- The base of a screw lift in a driverless vehicle: it holds screw bearing, guide columns and motor in line with each other.
- Datum: the screw's axis, x across, y to the rear, in mm.
- It lies on a 4 mm frame plate and is held by M10 bolts at (±107, ±90).
- Bearing housing: 60 spigot from above, 95 flange, four M6 threads on a 78 circle, screwed from below.
- Columns: 25 in diameter at (±130, ±170), M10 threads in their ends.
- Motor: hangs through at (0, -177), 60 square, with plugs reaching to y -225. Its slotted carrier needs M6 threads 50 to each side and 25 fore and aft of that point.
- Chain guard: M5 at (±77, -120) and (±77, 40). Cable clips: M5 at (±48.5, 192). Two cables go down at (±60, 135).
- The screw pushes down with 5.3 kN in use. Stalled at the top it pushes with 8.4 kN, and the columns pull up. Stalled at the bottom it pulls up with 8.4 kN, and the lift, some 75 kg itself and with 300 kg on it, presses on this plate round the columns.
- 200 a year, indoors.

Alignment and bending set this plate. I cut it by laser from 12 mm S235, 340 x 460, and finish the housing's bore and the four column sockets in one set-up, so that screw and columns stand parallel at the right spacing. The sockets are 4 deep, which leaves 8 under each column for its screw to pull on.

The most stressed section runs across the screw's axis, where bore and side windows leave 200 mm: 200 x 12² / 6 = 4,800 mm³. In use, with half the push at the bolts 90 away, the stress is 2,650 x 90 / 4,800 = 50 MPa. Stalled at the top it reaches 4,200 x 170 / 4,800 = 149 MPa, below the yield of 235.

Stalled at the bottom with the load aboard, the plate bears most: each pair of columns' places takes 6,040 N and each pair of bolts bears 1,840 N, so the stress is (6,040 x 170 - 1,840 x 90) / 4,800 = 179 MPa. I don't count on the thin frame plate to help. A plate of 10 mm would reach 258 MPa. So 12 mm is needed, and the motor's current must be limited. The two windows beside the bore are only 40 wide for the same reason: 70 wide, they would leave 140 mm, or 3,360 mm³, and the stress would be 256 MPa, 21 over the yield. I don't halve the current on the way down instead: only a fifth of the motor's work gets past the friction, so a lift jammed at the top takes over half of the current that jammed it to come free.

A 68 x 86 well passes the motor with its plugs, and a 160 x 110 window the cables. There are two more windows of 40 x 40 beside the bore and two of 70 x 40 at the front, and four 9 mm holes for lifting and clamping.

The part in build123d (millimetres):

```python
"""Bottom plate."""

import math
from build123d import *

SPINE_X = 130
CAP_W = 46
BOLT_X = SPINE_X - CAP_W / 2
FRAME_BOLTS = [(x, y) for y in (-270, -90, 90, 270) for x in (-BOLT_X, BOLT_X)]
LIFT_BOLTS = FRAME_BOLTS[2:6]  # these pass through the lift's bottom plate too
PLATE_T = 12
COLUMN_X, COLUMN_Y, COLUMN_D, COLUMN_SINK = 130, 170, 25, 4
HOUSING_D = 60
HOUSING_PCD = 78
CHAIN_CENTRES = 177.13
MOTOR_SLOTS = (50, 25)
GUARD_X = 67
GUARD_SCREWS = [(s * (GUARD_X + 10), y) for s in (-1, 1) for y in (-120, 40)]
SIGNAL_CABLE = 5
HARNESS_CLIPS = [(-60, 192), (60, 192)]
P_CLIPS = {7: (12, 4.36, 278), 5: (11.5, 3.62, 272)}  # by cable: reach to the screw, straight rubber, degrees of rubber
CLEAR = {3: 3.4, 4: 4.5, 5: 5.5, 6: 6.6, 8: 9, 10: 11}
HIGH = (Align.CENTER, Align.CENTER, Align.MAX)
SIDES = (-1, 1)


def four(x, y):
    return [(i * x, j * y) for j in SIDES for i in SIDES]


def two(x, y=0):
    return [(-x, y), (x, y)]


def circle_of(pcd, count=4, start=45):
    return [(pcd / 2 * math.cos(a), pcd / 2 * math.sin(a)) for a in (math.radians(start + 360 * k / count) for k in range(count))]


def about(centres, spots):
    return [(x + u, y + v) for x, y in centres for u, v in spots]


def holes(d, spots, plane=Plane.XY, depth=None):
    with Locations(*[plane.location * Pos(*s) for s in spots]):
        Hole(d / 2, depth)


def windows(w, h, r, spots, plane=Plane.XY, depth=30):
    with BuildSketch(plane) as sketch:
        with Locations(*spots):
            RectangleRounded(w, h, r)
    extrude(sketch.sketch, amount=depth, both=True, mode=Mode.SUBTRACT)


def rounded(w, h, r, at=(0, 0), plane=Plane.XY):
    with BuildSketch(plane) as sketch:
        with Locations(at):
            RectangleRounded(w, h, r)
    return sketch.sketch


COLUMNS = four(COLUMN_X, COLUMN_Y)


def clip_screws(spots, cable):
    """A P-clip's screw lies inboard of its cable."""
    return [(x - math.copysign(P_CLIPS[cable][0], x), y) for x, y in spots]


LIFT_CLIP_SCREWS = clip_screws(HARNESS_CLIPS, SIGNAL_CABLE)


def bore_with_lead(d, spots, top):
    holes(d, spots)
    with Locations(*[(x, y, top) for x, y in spots]):
        Cone(d / 2, d / 2 + 0.5, 0.5, align=HIGH, mode=Mode.SUBTRACT)


MOTOR_WELL = (68, 86, 6, [(0, -CHAIN_CENTRES - 8)])
BOTTOM_CLAMPS = four(150, 70)


def sockets(d, depth, spots, top):
    with Locations(*[(x, y, top) for x, y in spots]):
        Cylinder(d / 2, depth, align=HIGH, mode=Mode.SUBTRACT)
        Cone(d / 2, d / 2 + 0.5, 0.5, align=HIGH, mode=Mode.SUBTRACT)


with BuildPart() as plate:
    extrude(rounded(2 * COLUMN_X + 80, 460, 20, (0, -25)), amount=PLATE_T)
    windows(*MOTOR_WELL)
    windows(160, 110, 20, [(0, 125)])
    windows(40, 40, 15, two(115, 0))  # narrow, as the plate bends most across the screw's axis
    windows(70, 40, 15, two(115, -220))
    bore_with_lead(HOUSING_D, [(0, 0)], PLATE_T)
    sockets(COLUMN_D, COLUMN_SINK, COLUMNS, PLATE_T)
    holes(CLEAR[10], COLUMNS + LIFT_BOLTS)
    holes(CLEAR[8], BOTTOM_CLAMPS)
    holes(CLEAR[6], circle_of(HOUSING_PCD))
    holes(6, about([(0, -CHAIN_CENTRES)], four(*MOTOR_SLOTS)))
    holes(5, GUARD_SCREWS + LIFT_CLIP_SCREWS)

result = plate.part
```
